- One lid design for two equal hatches of a survey boat: over the sonar well and over the battery bay.
- Opened at the waterside with wet or gloved hands, without tools, and swapped freely between boats and hatches, either way round.
- Datum: the hatch's centre; heights from the lid's lower edge.
- Upstand: 314 x 348 outside at the datum height, corner radius 22, top at 30.
- Sponge seal on the upstand, free height to 39, to be squeezed to 37.
- Six M6 knob positions: (±108, ±152) and (±135, 0). Each is a blind bush, 10 across, that stands in a hole of the seal; its top at 36.8 stops the lid.
- A cable below reaches up to 31 near the middle.
- Water jets, sun to 70 °C, rough stacking.
- Needed: 300 a year.

Free swapping asks for a lid that is symmetrical both ways, so this one is a plain rectangle, 326 x 360 at the lip, with its six 7 mm holes mirrored about both axes. One forming tool then serves all 300 a year.

It is vacuum formed in ASA, averaging 2 mm, which takes sun and knocks without paint. The inside of the lip clears the upstand by about 4 mm on every side, so it drops on easily. The skirt's lean, 9 mm in 32, releases it from the tool.

The ledge at 39 mm is the working face: its underside presses the seal at 37, and the knobs pull on it directly. Inside it, a panel raised to 47 mm keeps the wide middle from drumming and leaves 14 mm over the cable. The 28 mm corners let the sheet stretch evenly.

The model, in build123d:

```python
"""Main cover. Z counts from the boat's keel: the lid's lower edge lies at 296."""

import math
from functools import cache
from build123d import *

COVER_WALL = 2
COVER_LIP_Z, COVER_LEDGE_Z, COVER_TOP_Z = 296, 335, 343
COVER_SKIRT, COVER_BEVEL, COVER_LEDGE, COVER_RISE = 9, 7, 50, 20  # runs inward from the lip
COVER_R, COVER_EDGE_R = 28, 4
MAIN_COVER = ((163, -180), (163, 180))  # over the well and over the aft bay
MAIN_KNOBS = ((108, -152), (135, 0), (108, 152))


def sin(degrees):
    return math.sin(math.radians(degrees))


def cos(degrees):
    return math.cos(math.radians(degrees))


def tan(degrees):
    return math.tan(math.radians(degrees))


def slope(rise, run):
    return math.degrees(math.atan2(rise, run))


SIDES = (1, -1)  # port, starboard


def both_sides(points, about=(0, 0)):
    return [(about[0] + side * x, about[1] + y) for x, y in points for side in SIDES]


def at(points, z=0):
    return [Pos(x, y, z) for x, y in points]


def pierce(holes, depth=12):
    """Drills a shell at each (place, diameter), square to its skin."""
    for d in sorted({d for _, d in holes}):
        with Locations(*[place for place, size in holes if size == d]):
            Cylinder(d / 2, depth, mode=Mode.SUBTRACT)


def drawn_in(corners, insets):
    """An anticlockwise polygon with each side moved in by its own inset."""
    ways = [(Vector(b) - Vector(a)).normalized() for a, b in zip(corners, [*corners[1:], corners[0]])]
    moved = []
    for k, corner in enumerate(corners):
        turn = ways[k - 1].cross(ways[k]).Z
        moved.append(Vector(corner) + (ways[k] * insets[k - 1] - ways[k - 1] * insets[k]) / turn)
    return moved


def rounded(corners, radius, z=0):
    with BuildSketch(Plane.XY.offset(z)) as outline:
        Polygon(*corners, align=None)
        fillet(outline.vertices(), radius)
    return outline.sketch


def level(part, z):
    """The edges of a part that lie flat at that height."""
    return part.edges().filter_by(lambda e: all(abs((e @ t).Z - z) < 0.01 for t in (0, 0.5, 1)))


def hatch(corners, inset, z=0, radius=None):
    """The outline of a cover, so far inside its lip."""
    ring = [*corners, *[(-x, y) for x, y in corners[::-1]]]
    return rounded(drawn_in(ring, [inset] * len(ring)), radius or COVER_R - inset, z)


def inward(profile, wall):
    """A profile of (inset, height) that climbs inward, moved into the material by a wall."""
    angles = [slope(b[1] - a[1], b[0] - a[0]) for a, b in zip(profile, profile[1:])]
    moved = [(profile[0][0] + wall / sin(angles[0]), profile[0][1])]
    for (inset, z), a, b in zip(profile[1:], angles, [*angles[1:], 0]):
        step = wall / cos((a - b) / 2)
        moved.append((inset + step * sin((a + b) / 2), z - step * cos((a + b) / 2)))
    return moved


MAIN_COVER_HOLES = [(p, 7) for p in at(both_sides(MAIN_KNOBS), COVER_LEDGE_Z)]


@cache
def cover_body(corners, wall):
    """A cover as a solid: skirt, bevel, a ledge for the knobs and a raised middle."""
    edge = inward(((0, COVER_LIP_Z), (COVER_SKIRT, COVER_LEDGE_Z - COVER_BEVEL), (COVER_SKIRT + COVER_BEVEL, COVER_LEDGE_Z)), wall)
    shift = wall * tan(slope(COVER_TOP_Z - COVER_LEDGE_Z, COVER_RISE) / 2)
    middle = ((COVER_LEDGE + shift, COVER_LEDGE_Z - wall, COVER_R), (COVER_LEDGE + COVER_RISE + shift, COVER_TOP_Z - wall, COVER_R - COVER_RISE))
    with BuildPart() as cover:
        loft([hatch(corners, inset, z) for inset, z in edge], ruled=True)
        fillet(level(cover, edge[1][1]) + level(cover, edge[2][1]), COVER_EDGE_R - wall)
        loft([hatch(corners, inset, z, radius) for inset, z, radius in middle], ruled=True)
        fillet(level(cover, COVER_TOP_Z - wall), 3 * COVER_EDGE_R - wall)
    return cover.part


with BuildPart() as cover:
    add(cover_body(MAIN_COVER, 0))
    add(cover_body(MAIN_COVER, COVER_WALL), mode=Mode.SUBTRACT)
    pierce(MAIN_COVER_HOLES)

result = cover.part
```
